This deck is chassis and drive circuit of a 28 g table robot, and lies between wheel hubs whose inner faces are at y = ±17.7 mm; 500 are needed a year. From its centre, x rearward and y to the right, it takes an M2 screw at (-11.5,-9.7); 1.4 mm screws and 1.3 mm pegs at x 1.4/10.6, y ±8.7/±14.3; battery wires at (-4.4,-15.3) and (-6.4,-15.3); 2x3 headers, 2 mm pitch, at (-13.3,4.2) and (13.75,7.4); a lamp, 2.54 mm pitch at 45 degrees, at (-15.4,0); three four-lead sensors, 1.7 mm pitch, tangential at radius 18.3, 32 degrees apart about the front; motor sockets, 1.25 mm pitch along y, at (12.75,0) and (-1.2,-2.1); a switch, three pins at 2.5 mm along y, at (14.3,-8.8); five programming pins, 1.27 mm pitch along x, at (-5.5,15.3); and USB legs at (15.45,±2.5) and (18.15,±3.5), its mouth flaring below deck level from x = 19.8.

The deck is structure and circuit at once, so I make it a drilled and routed FR4 board, 1.6 mm thick.

The front sensors' outer leads lie 18.5 mm from the centre. A 40 mm disc leaves more than 1 mm of board outside their holes. The wheels cut into that disc, so I take flats 34 mm apart, which clear the hubs by 0.7 mm each side. A small third flat at x = 19.7 stops just short of the USB socket's flare, which would otherwise sit on the rim.

Holes follow what goes through them. The M2 screw gets 2.2 mm. The holder screws and pegs all get 1.5 mm, so one drill serves eight holes. Headers, lamp and battery wires get 0.8 mm, sensors and programming pins 0.7 mm, motor sockets 0.5 mm and the switch 0.9 mm. The USB socket's rear legs go in 0.85 mm holes. Its front legs are flat and wide, so they get slots of 1.3 x 0.6 mm.

CAD program (build123d, mm):

```python
"""Lower board."""

import math
from build123d import *

BOARD_D = 40
BOARD_T = 1.6
FLATS = 34  # across the lower board, between the wheels
REAR_FLAT = 19.7  # the USB socket's flared mouth hangs over it
LEAD_HOLE = 0.8
FINE_HOLE = 0.7
PORT_PITCH = 1.27  # the five programming holes of each board
LOWER_PORT = (-5.5, 15.3)
POST_AT = (-11.5, -9.7)
POST_HOLE = 2.2
AXLE_X = 6
HOLDER_L = 11
HOLDER_Y = FLATS / 2 - HOLDER_L / 2
FOOT_X = 4.6
FOOT_Y = 2.8
FOOT_HOLE = 1.5
CELL_HOLES = [(-4.4, -15.3), (-6.4, -15.3)]  # plus, minus
MOTOR_SOCKETS = [(12.75, 0, 0), (-1.2, -2.1, 0)]  # the middle of the pins: the left motor's behind the axle, the right one's ahead of it
PLUG_PITCH = 1.25
PLUG_HOLE = 0.5
BUMP_R = 18.3
BUMP_STEP = 32
BUMP_PITCH = 1.7
SKID_AT = (-15.4, 0, 45)  # turned, so that an iron reaches its leads beside the front socket
LAMP_PITCH = 2.54  # T-1 package
SWITCH_AT = (14.3, -8.8)
USB_AT = (17.8, 0)
USB_REAR_LEG = (-2.35, 2.5)
USB_FRONT_LEG = (0.35, 3.5)
USB_HOLE = 0.85
USB_SLOT = (1.3, 0.6)
SLIDE_SWITCH_PITCH = 2.5
SLIDE_SWITCH_HOLE = 0.9
LINKS = [(-13.3, 4.2), (13.75, 7.4)]
LINK_PITCH = 2  # 2 mm headers with 0.5 mm square pins


def row(count, pitch):
    return [(k - (count - 1) / 2) * pitch for k in range(count)]


def on_rim(angle, outward, sideways=0):
    """x, y and heading of a part that looks outward at that angle."""
    c, s = math.cos(math.radians(angle)), math.sin(math.radians(angle))
    return outward * c - sideways * s, outward * s + sideways * c, angle


def moved(place, points):
    x, y, angle = place
    return [(x + u, y + v) for u, v, _ in (on_rim(angle, *point) for point in points)]


BUMPS = [on_rim(180 + turn, BUMP_R) for turn in row(3, BUMP_STEP)]
FEET = [(-FOOT_X, -FOOT_Y), (FOOT_X, FOOT_Y)]  # of the right holder
PEGS = [(-FOOT_X, FOOT_Y), (FOOT_X, -FOOT_Y)]
SCREW_HOLES = [(AXLE_X + x, side * (HOLDER_Y + y)) for side in (-1, 1) for x, y in FEET]
PEG_HOLES = [(AXLE_X + x, side * (HOLDER_Y + y)) for side in (-1, 1) for x, y in PEGS]
BUMP_PINS = [(0, y) for y in row(4, BUMP_PITCH)]
LAMP_PINS = [(0, y) for y in row(2, LAMP_PITCH)]
LINK_PINS = [(x, y) for y in row(3, LINK_PITCH) for x in row(2, LINK_PITCH)]
PORT_PINS = [(x, 0) for x in row(5, PORT_PITCH)]
SWITCH_PINS = [(x, 0) for x in row(3, SLIDE_SWITCH_PITCH)]
USB_REAR_LEGS, USB_FRONT_LEGS = ([(x, side * y) for side in (-1, 1)] for x, y in (USB_REAR_LEG, USB_FRONT_LEG))
PLUG_PINS = [(0, y) for y in row(2, PLUG_PITCH)]

with BuildPart() as board:
    with BuildSketch():
        Circle(BOARD_D / 2)
        with Locations((REAR_FLAT, 0)):
            Rectangle(2 * BOARD_D, FLATS, align=(Align.MAX, Align.CENTER), mode=Mode.INTERSECT)
        with Locations(*moved((*USB_AT, 0), USB_FRONT_LEGS)):
            SlotOverall(*USB_SLOT, mode=Mode.SUBTRACT)
    extrude(amount=BOARD_T)
    with Locations(POST_AT):
        Hole(POST_HOLE / 2)
    with Locations(*SCREW_HOLES, *PEG_HOLES):
        Hole(FOOT_HOLE / 2)
    with Locations(*moved((*SWITCH_AT, 90), SWITCH_PINS)):
        Hole(SLIDE_SWITCH_HOLE / 2)
    with Locations(*moved((*USB_AT, 0), USB_REAR_LEGS)):
        Hole(USB_HOLE / 2)
    with Locations(*CELL_HOLES, *moved(SKID_AT, LAMP_PINS), *[at for link in LINKS for at in moved((*link, 0), LINK_PINS)]):
        Hole(LEAD_HOLE / 2)
    with Locations(*moved((*LOWER_PORT, 0), PORT_PINS), *[at for bump in BUMPS for at in moved(bump, BUMP_PINS)]):
        Hole(FINE_HOLE / 2)
    with Locations(*[at for socket in MOTOR_SOCKETS for at in moved(socket, PLUG_PINS)]):
        Hole(PLUG_HOLE / 2)

result = board.part
```
